- Houses a pipette's volume lock, covers the counter and closes the handle's top. Depths are below the handle's rim, x forward from the axis, in mm.
- Handle: bore 22.2 at the rim, 21.5 at 31.65. Its hook has a hollow root, open at the rim to x 15.6. Behind, the inside narrows to a round back, 9.7 across about x −18 at 31.65. A notch for the ejector's button cuts the wall away behind x −10, down to 8.5.
- Chassis posts: end at 31.65, with screw holes at x −14.8, y ±3.25.
- Counter: wheels 15.4 across end at 31.9, and a 10.3 hub turns up to 30.1. Pinions end at 38.5, with 0.25 float; their 1.5 axle, x −9.8, ends at 34.5.
- Collet: 15.2 across, stands at 29.65, with two dogs 2.2 wide reaching 7.45 from the axis. It passes on 150 N mm.
- Knob: M18 × 2 down to 18, skirt 15.4 across below. A 2 × 6 grooved pin from behind, about 2.15 over its ridges, at 26.75, limits its turn.
- Ejector: button behind x −13, down to 26; spring 4.4 across at x −18.5.
- Wiped with isopropanol. 30,000 a year.

Knob, collet and counter share one axis, so a single moulding holds all three. I use PC-ABS, which is tough and gives a good visible surface at the top.

- **Thread:** M18 × 2, formed by a core that unscrews. The wall outside it is 1.8 to 2 mm, all that the handle's bore allows.
- **Floor:** 2 mm thick. It carries the collet and takes the knob's thrust. Its 10.5 mm hole steadies the counter's hub, and slots 2.3 mm wide hold the dogs. A twist of 150 N mm puts 150 / 13.2 = 11 N on each.
- **Tail:** 2.5 mm thick, reaching back to the two screws, with a 5.1 mm hole for the ejector's spring.
- **Lower boss:** hangs down to 38.25 mm. It holds the axle's top and keeps the pinions down with 0.25 mm of float.
- **Rear boss:** gives the stop pin enough length. Its hole is 2.25 mm, and the pin is bonded in. In a 2 mm hole the pin's ridges, 0.15 mm larger, would keep the PC-ABS strained, and isopropanol that runs down past the ejector button would crack it. The epoxy goes on the pin's rear half only: it goes in after the knob, and epoxy pushed through the hole would glue the knob fast. The pin is set flush with the boss, as 0.5 mm deeper it would touch the collet's fingers.
- **Top:** a lip covers the hook's hollow root. A spine behind fills the space up to the ejector button, leaving about 0.6 mm. A solid spine would be up to 5 mm thick beside walls of about 2 mm, and the visible top would sink. So it is hollowed from behind, 12 mm wide, which leaves about 2 mm at the top and around the thread, and 1.1 to 2.3 mm at the sides. The sides converge toward the back, but the mould's slide must draw straight out, so they can't be even. The thickest spots left are 3.4 mm, where the sides meet the thread's wall; they are centred 10.7 mm from the axis, under the knob's 23 mm head. The ejector button hides the hollow, but for about 2 mm at the end of its stroke.

CAD program (build123d, mm):

```python
"""Lock sleeve. z runs up from the handle's bottom face, so the rim is at z = 103; +x is forward. Its spine fills the handle's notch up to the ejector button. Two screws hold its tail on the chassis posts, and its floor shuts the counter in."""

import math
from build123d import *

DRAFT = math.tan(math.radians(0.6))
LEAD = 0.8
TOP_STOP = 21
NOSE_R = 12
BACK_R = 6
BACK_X = -18
WALL = 2
TOP = 103
SEAT_Z = 16.5
FIXING_D = 2
POST_X = -14.8
POST_Y = 3.25
BOSS_H = 6.6
PLATE_T = 2
STOP_FLANGE = 2
STOP_DROP = 4.5
STOP_H = 9
PULL_T = 2
PULL_GAP = 0.8
CIRCLIP_T = 0.8
CIRCLIP_Z = 0.6
STOP_Z = SEAT_Z - STOP_FLANGE
HOLDER_Z = STOP_Z - STOP_DROP
ZERO_Z = HOLDER_Z + STOP_H
CEILING_Z = ZERO_Z + TOP_STOP * LEAD + PULL_T + PULL_GAP + CIRCLIP_Z + CIRCLIP_T
PLATE_Z = CEILING_Z + WALL
WHEEL_Z = PLATE_Z + BOSS_H
MODULE = 0.7
WHEEL_TEETH = 20
PINION_TEETH = 8
DRUM_Z = 1.3
WHEEL_H = 7.5
LEVEL_GAP = 0.4
END_FLOAT = 0.25
WHEEL_BORE = 10.8
AXLE_D = 1.5
AXLE_L = 24
AXLE_Z = PLATE_Z + 2.5
AXLE_X = -MODULE * (WHEEL_TEETH + PINION_TEETH) / 2
PINION_Z = DRUM_Z - LEVEL_GAP
SLEEVE_Z, SLEEVE_FLOOR, TAIL_T, FLANK_X, SPINE_X, SPINE_Z = WHEEL_Z + 3 * WHEEL_H + END_FLOAT, 2, 2.5, -4.5, -12.6, 92
KNOB_D = 18
KNOB_THREAD_Z = TOP - KNOB_D
DOG_Y = 6.6
DOG_W = 2.2
DOG_T = 1.7
LIP_Z, LIP_FACE = 100, Plane((5, 0, TOP), z_dir=(0.13, 0, 1))
COLLET_Z = SLEEVE_Z + SLEEVE_FLOOR
PIN_D, PIN_L, PIN_X, PIN_Z = 2, 6, -6.45, COLLET_Z + 2.9
PUSHROD_X = -18.5
HUB_Z = 98.5
EJECTOR_SPRING = (0.5, 4.4, 42, 66.5, HUB_Z - PLATE_Z - PLATE_T)
BASE = (Align.CENTER, Align.CENTER, Align.MIN)


def half_section(*points):
    """The face through (radius, z) points, to be revolved."""
    return Face(Wire.make_polygon([(r, 0, z) for r, z in points]))


def polar(r, degrees):
    return r * math.cos(math.radians(degrees)), r * math.sin(math.radians(degrees))


def egg(z, nose, back):
    """The handle's outline at z: a round nose and a round back, joined by flat flanks."""
    flank = 90 + math.degrees(math.asin((nose - back) / -BACK_X))
    (nx, ny), (bx, by) = polar(nose, flank), polar(back, flank)
    with BuildSketch(Plane.XY.offset(z)) as outline:
        with BuildLine():
            ThreePointArc((nx, -ny), (nose, 0), (nx, ny))
            Line((nx, ny), (BACK_X + bx, by))
            ThreePointArc((BACK_X + bx, by), (BACK_X - back, 0), (BACK_X + bx, -by))
            Line((BACK_X + bx, -by), (nx, -ny))
        make_face()
    return outline.sketch.face()


def lining(z, play=0):
    return egg(z, lining_r(z) - play, BACK_R - WALL + 0.1 + DRAFT * z - play)


def lining_r(z):
    return NOSE_R - WALL + DRAFT * z


def scoop(play=0):
    """The hollow in the hook's root; made smaller by play, its top is the sleeve's lip."""
    with BuildPart() as hollow:
        for x, r, z in ((3, 7.5, 89), (6.5, 9.5, TOP + 1)):
            with BuildSketch(Plane.XY.offset(z)):
                with Locations((x, 0)):
                    Circle(r - play)
        loft()
    return hollow.part


def sleeve_bore(top=TOP):
    return half_section((0, COLLET_Z), (7.78, COLLET_Z), (7.9, KNOB_THREAD_Z - 1), (KNOB_D / 2, KNOB_THREAD_Z - 1), (KNOB_D / 2, top), (0, top))


low, high, thrust = lining_r(SLEEVE_Z) - 0.08, lining_r(TOP) - 0.08, WHEEL_Z + PINION_Z + 2 * WHEEL_H + END_FLOAT
with BuildPart() as sleeve:
    with BuildPart():
        loft([lining(SPINE_Z, 0.08), lining(TOP, 0.08)])
        split(bisect_by=Plane((SPINE_X, 0, TOP), z_dir=(1, 0, DRAFT)))
        for x, inset in ((SPINE_X, 0), (SPINE_X + 5, 5 * DRAFT)):  # hollow, open behind and below; the cone restores the thread's wall
            with BuildSketch(Plane.YZ.offset(x)):
                with Locations((0, TOP - WALL - inset)):
                    Rectangle(12 - 2 * inset, TOP - SPINE_Z, align=(Align.CENTER, Align.MAX))
        loft(mode=Mode.SUBTRACT)
        extrude(lining(SLEEVE_Z, 0.15), TAIL_T, dir=(0, 0, 1))
        split(bisect_by=Plane.YZ.offset(FLANK_X), keep=Keep.BOTTOM)
    with Locations((0, 0, SLEEVE_Z)):
        Cone(low, high, TOP - SLEEVE_Z, align=BASE)
    with BuildPart():
        add(scoop(0.1))
        split(bisect_by=Plane.XY.offset(LIP_Z))
    split(bisect_by=Plane.XY.offset(TOP), keep=Keep.BOTTOM)
    split(bisect_by=LIP_FACE, keep=Keep.BOTTOM)
    with Locations((PIN_X - PIN_L, 0, SLEEVE_Z + TAIL_T)):  # boss for the stop pin
        Box(3, 2 * PIN_D, PIN_Z + PIN_D - SLEEVE_Z - TAIL_T, align=(Align.MIN, Align.CENTER, Align.MIN))
    revolve(sleeve_bore(), Axis.Z, mode=Mode.SUBTRACT)
    with Locations((AXLE_X, 0, thrust)):  # takes the axle, and keeps the pinions down
        Cone(1.72, 1.82, SLEEVE_Z - thrust, align=BASE)
        Cylinder(AXLE_D / 2 + 0.04, AXLE_Z + AXLE_L + 0.4 - thrust, align=BASE, mode=Mode.SUBTRACT)
        Cone(AXLE_D / 2 + 0.35, AXLE_D / 2, 0.5, align=BASE, mode=Mode.SUBTRACT)
    with BuildSketch(Plane.XY.offset(SLEEVE_Z)):  # for the drive wheel's hub and the collet's dogs
        Circle(WHEEL_BORE / 2 - 0.15)
        Rectangle(DOG_W + 0.1, 2 * DOG_Y + DOG_T + 0.4)
    extrude(amount=SLEEVE_FLOOR, mode=Mode.SUBTRACT)
    with BuildSketch(Plane.XY.offset(SLEEVE_Z)):  # for the screws and the ejector spring
        with Locations((POST_X, POST_Y), (POST_X, -POST_Y)):
            Circle(FIXING_D / 2 + 0.15)
        with Locations((PUSHROD_X, 0)):
            Circle(EJECTOR_SPRING[1] / 2 + 0.35)
    extrude(amount=TAIL_T, mode=Mode.SUBTRACT)
    with Locations((PIN_X, 0, PIN_Z)):  # clears the stop pin's ridges; the pin is bonded in
        Cylinder(PIN_D / 2 + 0.125, PIN_L, rotation=(0, -90, 0), align=BASE, mode=Mode.SUBTRACT)

result = sleeve.part
```
